This disc closes the spinning bell of a cargo drone's motor and carries the propeller hub. Datum: the upper face of the upper bearing's inner ring, z toward the propeller.

- Shaft: 17.04 mm, with a 24 mm head that bears on the disc at z = 11.
- Hub: sits at z = 11, with four M5 screws at x, y = ±14 that reach 9 mm down.
- Magnet ring: 143.6 mm bore, 148 mm outside, upper edge at z = 8, with eight radial M3 screws at z = 1.5.
- Fixed parts below: motor base to radius 48 at z = 0; windings to radius 65 at z = −0.5; stator teeth to radius 68.75 at z = −5.
- Thrust 550 N either way, torque 35 N m, 2,300 rpm.
- The motor's cooling air must pass, and the rotor must be balanced after assembly.
- Rain; 600 a year.

Magnet ring and shaft must run true to each other, so the ring's spigot and the shaft's bore are turned in one chucking, from 6061.

Thrust stays in the middle. There a boss 56 mm across and 9 mm thick takes the hub's four M5 threads, each with 35 N m / (4 × 19.8 mm) = 442 N of shear. A 22 mm nose under it reaches the bearing's inner ring and keeps the boss 2 mm over the motor base.

Outside the boss, the disc only carries the ring and its torque. A 4 mm web with eight windows between 8 mm spokes does that and passes the air.

The rim inside the ring is 5.8 mm thick and holds the radial M3 threads. It starts at radius 66, just outside the windings, and ends 1 mm over the stator teeth. Sixteen notches in the upper edge take balancing putty.

CAD program (FreeCAD, mm):

```python
"""Bell cap. The brief's datum lies at z = 88 here; z points to the propeller, as in the brief."""

import FreeCAD as App
import Part
from FreeCAD import Vector

BEARING_6003 = (17, 35, 10)                             # bore, outside, width
BASE_TOP = 88
BELL_D, BELL_BORE, BELL_ZS, BELL_TOP, RING_SCREW_Z, RING_SCREWS = 148, 143.6, (50, 96), 99, 89.5, 8
CAP_RIM, CAP_WEB, CAP_BOSS, CAP_NOSE_D = (66, 84), 95, (28, 90), 22
CAP_VENT, CAP_NOTCH = (34, 62, 8, 5), (16, 7, 3.5)       # radii, spoke, corner; count, width, depth
HUB_SCREW = 14

X, Y, Z = Vector(1, 0, 0), Vector(0, 1, 0), Vector(0, 0, 1)


def four(x, y):
    return [(x, y), (-x, y), (-x, -y), (x, -y)]


def sector_windows(z, height, inner, outer, spoke, corner, count):
    """Windows between straight spokes, the first spoke along x."""
    base = Vector(0, 0, z)
    ring = Part.makeCylinder(outer, height, base).cut(Part.makeCylinder(inner, height, base))
    bar = Part.makeBox(outer - inner + 8, spoke, height, Vector(inner - 4, -spoke / 2, z))
    windows = ring.cut([bar.rotated(Vector(), Z, 360 / count * k) for k in range(count)])
    return [w.makeFillet(corner, [e for e in w.Edges if e.BoundBox.ZLength > height / 2]) for w in windows.Solids]


RING_SCREW_SEATS = [App.Placement(Vector(), App.Rotation(Z, 360 / RING_SCREWS * k))
                    * App.Placement(Vector(BELL_D / 2 - 0.1, 0, RING_SCREW_Z), App.Rotation(Y, 90)) for k in range(RING_SCREWS)]
CAP_OUTSIDE = [(BELL_BORE / 2 - 0.52, CAP_RIM[1]), (BELL_BORE / 2 - 0.02, CAP_RIM[1] + 0.5), (BELL_BORE / 2 - 0.02, BELL_ZS[1]), (BELL_D / 2, BELL_ZS[1]),
               (BELL_D / 2, BELL_TOP - 1), (BELL_D / 2 - 1, BELL_TOP)]

count, width, depth = CAP_NOTCH
bore = BEARING_6003[0] / 2
profile = [*CAP_OUTSIDE, (bore + 0.4, BELL_TOP), (bore, BELL_TOP - 0.4), (bore, BASE_TOP), (CAP_NOSE_D / 2, BASE_TOP), (CAP_NOSE_D / 2, CAP_BOSS[1]), CAP_BOSS,
           (CAP_BOSS[0], CAP_WEB), (CAP_RIM[0], CAP_WEB), CAP_RIM]
points = [Vector(r, 0, z) for r, z in profile]
cap = Part.Face(Part.makePolygon([*points, points[0]])).revolve(Vector(), Z, 360)

cap = cap.cut(sector_windows(CAP_WEB, BELL_TOP - CAP_WEB, *CAP_VENT, 8))

# notches for balancing putty
r = width / 2
x0, x1 = BELL_D / 2 - 7 + r, BELL_D / 2 + 7 - r
a, b = Vector(x0, -r, BELL_TOP), Vector(x1, -r, BELL_TOP)
c, d = Vector(x1, r, BELL_TOP), Vector(x0, r, BELL_TOP)
slot = Part.Wire([
    Part.LineSegment(a, b).toShape(),
    Part.Arc(b, Vector(x1 + r, 0, BELL_TOP), c).toShape(),
    Part.LineSegment(c, d).toShape(),
    Part.Arc(d, Vector(x0 - r, 0, BELL_TOP), a).toShape(),
])
notch = Part.Face(slot).extrude(Vector(0, 0, -depth))
cap = cap.cut([notch.rotated(Vector(), Z, 180 / count + 360 / count * k) for k in range(count)])

cap = cap.cut([Part.makeCylinder(2.5, BELL_TOP - CAP_BOSS[1], Vector(x, y, CAP_BOSS[1])) for x, y in four(HUB_SCREW, HUB_SCREW)])

screw_hole = Part.makeCylinder(1.5, 9, Vector(0, 0, -9))
cap = cap.cut([screw_hole.transformed(seat.toMatrix()) for seat in RING_SCREW_SEATS])

result = cap.removeSplitter()
Part.show(result)
```
